Both ends of a swinging guard door turn on 14 mm sleeves, and a link at each end ties that pivot to a sliding bar that keeps the door square. Measured rearwards from the pivot, the bar's end face has M3 threads at 37 and 57 mm, and a rotary damper at one end is held by an M4 screw at 21 mm and puts up to 8 N·m into the link. The bar's end face stands 0.3 mm outside the door's end, and at the other end of the door a fixed track passes only 4 mm from the door; the same link should serve both ends, and 80 are needed a year.

Room sets the thickness. From 0.3 mm to the track at 4 mm there is 3.7 mm, so the link is 3 mm thick and leaves 0.7 mm. Screw heads can't stand out in that gap, and the two M3 holes are countersunk.

The damper's 8 N·m passes into the bar as 8,000 / 20 = 400 N on each M3 screw. At the first of them the link is about 18 mm wide, and its section modulus beside the countersink is about 159 mm³, which gives 50 MPa. Stainless 304 carries that easily, and its M4 thread holds the damper without a nut.

The outline tapers from 11 mm radius round the eye to 8 mm at the far end. It is cut by laser, and the threads and countersinks follow in a jig. The 14.3 mm eye lets the sleeve turn freely.

The part in CadQuery (millimetres):

```python
"""Carrier link. The door turns in its eye; local X points to the rear."""

import math
import cadquery as cq

CLEARANCE = {3: 3.4, 4: 4.5, 5: 5.5, 6: 6.6, 8: 9}
SUNK_HEAD = 2.24  # ISO 10642, times the thread
CARRIER_Y = 47
CARRIER_BOLT = 10
LINK = 3
PIVOT_BUSH_D = 14
DAMPER_BOLT = 21


def about(middle, width):
    return middle - width / 2, middle + width / 2


def polar(centre, radius, angle):
    return centre[0] + radius * math.cos(math.radians(angle)), centre[1] + radius * math.sin(math.radians(angle))


def band(a, b):
    """What a taut band round two circles (u, v, radius), set along x, encloses."""
    normal = math.degrees(math.acos((a[2] - b[2]) / (b[0] - a[0])))
    return (
        cq.Workplane("XY")
        .moveTo(*polar(a[:2], a[2], normal))
        .threePointArc(polar(a[:2], a[2], 180), polar(a[:2], a[2], -normal))
        .lineTo(*polar(b[:2], b[2], -normal))
        .threePointArc(polar(b[:2], b[2], 0), polar(b[:2], b[2], normal))
        .close()
    )


link = (
    band((0, 0, 11), (CARRIER_Y + CARRIER_BOLT + 3, 0, 8))
    .extrude(LINK)
    .faces(">Z")
    .workplane(origin=(0, 0, 0))
    .pushPoints([(0, 0)])
    .hole(PIVOT_BUSH_D + 0.3)
    .pushPoints([(DAMPER_BOLT, 0)])
    .hole(4)
    .pushPoints([(x, 0) for x in about(CARRIER_Y, 2 * CARRIER_BOLT)])
    .cskHole(CLEARANCE[3], SUNK_HEAD * 3, 90)
)

result = link
```
